Where the left upright of a dispensing robot's bridge meets the beam, the joint is one screw in a seat 15 mm wide, and the corner needs stiffening from inside; the datum is the corner between the upright's inner face and the beam's underside. There is an M5 thread in the beam 45 mm from the upright and one in the upright 60 mm below the beam, both in the same plane, and work on the moving table passes from 41 mm off the upright inwards, up to 102 mm below the beam, where the raised needle just clears it. If the head runs into its end bumper the corner sees about 165 N m for an instant; 300 are needed a year.

At 165 N m the beam's screw pulls with 165 / 0.045 = 3.7 kN and the upright's with 165 / 0.060 = 2.8 kN. An M5 screw of class 8.8 yields only above 8 kN, so one in each leg is enough.

The piece is a triangle of aluminium 6061, 62 mm along the beam and 92 mm down the upright, with toes 3 mm wide instead of sharp points. From 41 mm off the upright inwards it reaches at most 35 mm down, so it stays 67 mm above the passing work. A solid plate has no weld to distort the corner, and both bearing faces are milled square to each other.

The screws have to go in through the sloping edge. Their 10 mm counterbores run down until 10 mm of metal is left under each head. That sets the thickness too: 14 mm leaves 2 mm of wall on both sides of a counterbore.

CAD program (build123d, mm):

```python
"""Left gusset. From the corner between upright and beam; the right one has a tapped hole for a clip."""

import math
from collections import namedtuple
from build123d import *

GUSSET = (62, 92)
GUSSET_T = 14
GUSSET_SCREW = (45, 60)
UP = (0, 0, 1)
LEFT = (-1, 0, 0)
RIGHT = (1, 0, 0)
FORE = (0, -1, 0)
AFT = (0, 1, 0)
ADD, CUT = Mode.ADD, Mode.SUBTRACT
PITCH = {3: 0.5, 4: 0.7, 5: 0.8, 6: 1, 8: 1.25}
CLEARANCE = {3: 3.4, 4: 4.5, 5: 5.5, 6: 6.6, 8: 9}
COUNTERBORE = {3: 6, 4: 8, 5: 10, 6: 11}
POINT = math.tan(math.radians(31))  # of a 118 degree drill
Holes = namedtuple("Holes", "kind points way d depth through mouth sunk pitch plain", defaults=(False, 0, 0, 0, 0))


def about(middle, size):
    return (middle - size / 2, middle + size / 2)


def tapped(points, way, size, depth, through=False, pitch=None, plain=0):
    """plain: how much of a through hole's far end has no thread."""
    return Holes("tap", points, way, size, depth, through, pitch=pitch or PITCH[size], plain=plain)


def cleared(points, way, size, depth, sunk=0):
    """Clearance holes for screws, counterbored if sunk."""
    return Holes("drill", points, way, CLEARANCE[size], depth, True, COUNTERBORE[size] if sunk else 0, sunk)


def pilot(holes):
    """The first drill of these holes: its diameter, and how deep that diameter goes."""
    if holes.kind == "tap":
        return round(holes.d - holes.pitch + 0.01, 1), holes.depth + (0 if holes.through else 1.6 * holes.pitch)
    if holes.kind == "ream":
        return round(holes.d - 0.2, 1), holes.depth + (0 if holes.through else 0.52)
    return holes.d, holes.depth


def drill(table):
    """Cuts a piece's table of holes."""
    for holes in table.values():
        r, (first, deep) = holes.d / 2, pilot(holes)
        mouth = [(r, 0)]
        if holes.mouth:
            mouth = [(holes.mouth / 2, 0), *([(holes.mouth / 2, holes.sunk), (r, holes.sunk)] if holes.sunk else [(r, holes.mouth / 2 - r)])]
        if holes.through or holes.kind in ("flat", "bore"):
            end = [(first / 2, holes.depth - holes.plain), (first / 2, holes.depth)] * bool(holes.plain) + [(0, holes.depth)]
        else:
            end = [(first / 2, holes.depth), (first / 2, deep)] * (deep > holes.depth) + [(0, deep + first / 2 * POINT)]
        with BuildSketch(Plane.XZ) as half:
            Polygon((0, 0), *mouth, (r, holes.depth - holes.plain), *end, align=None)
        tool = revolve(half.sketch, Axis.Z, mode=Mode.PRIVATE)
        with Locations(*[Plane(point, z_dir=holes.way) for point in holes.points]):
            add(tool, mode=CUT)


def outline(*corners):
    """A flat face from corners (u, v), rounded where a radius follows."""
    area = sum(a[0] * b[1] - a[1] * b[0] for a, b in zip(corners, corners[1:] + corners[:1]))
    with BuildSketch() as face:
        Polygon(*[c[:2] for c in corners[::1 if area > 0 else -1]], align=None)
        for u, v, r in (c for c in corners if len(c) == 3):
            fillet(face.vertices().sort_by_distance((u, v, 0))[0], r)
    return face.sketch


def prism(face, axis, limits, mode=ADD):
    """Extrudes a face drawn in (y, z), (x, z) or (x, y) along X, Y or Z."""
    plane, way = {"X": (Plane.YZ, RIGHT), "Y": (Plane.XZ, AFT), "Z": (Plane.XY, UP)}[axis]
    extrude(Pos(Vector(way) * limits[0]) * (plane * face), limits[1] - limits[0], dir=way, mode=mode)


GUSSET_GRIP, GUSSET_TOE = 10, 3


def gusset_holes(clip):
    """The screws' counterbores start clear of the sloping edge."""
    across, down = GUSSET_SCREW
    reach = GUSSET_GRIP + 28
    table = {
        "beam": cleared([(across, 0, -reach)], UP, 5, reach, reach - GUSSET_GRIP),
        "upright": cleared([(reach, 0, -down)], LEFT, 5, reach, reach - GUSSET_GRIP),
    }
    if clip:
        table["clip"] = tapped([(22, GUSSET_T / 2, -17)], FORE, 5, GUSSET_T, True)
    return table


clip = False

with BuildPart() as gusset:
    prism(outline((0, 0), (GUSSET[0], 0), (GUSSET[0], -GUSSET_TOE), (GUSSET_TOE, -GUSSET[1]), (0, -GUSSET[1])), "Y", about(0, GUSSET_T))
    drill(gusset_holes(clip))

result = gusset.part
```
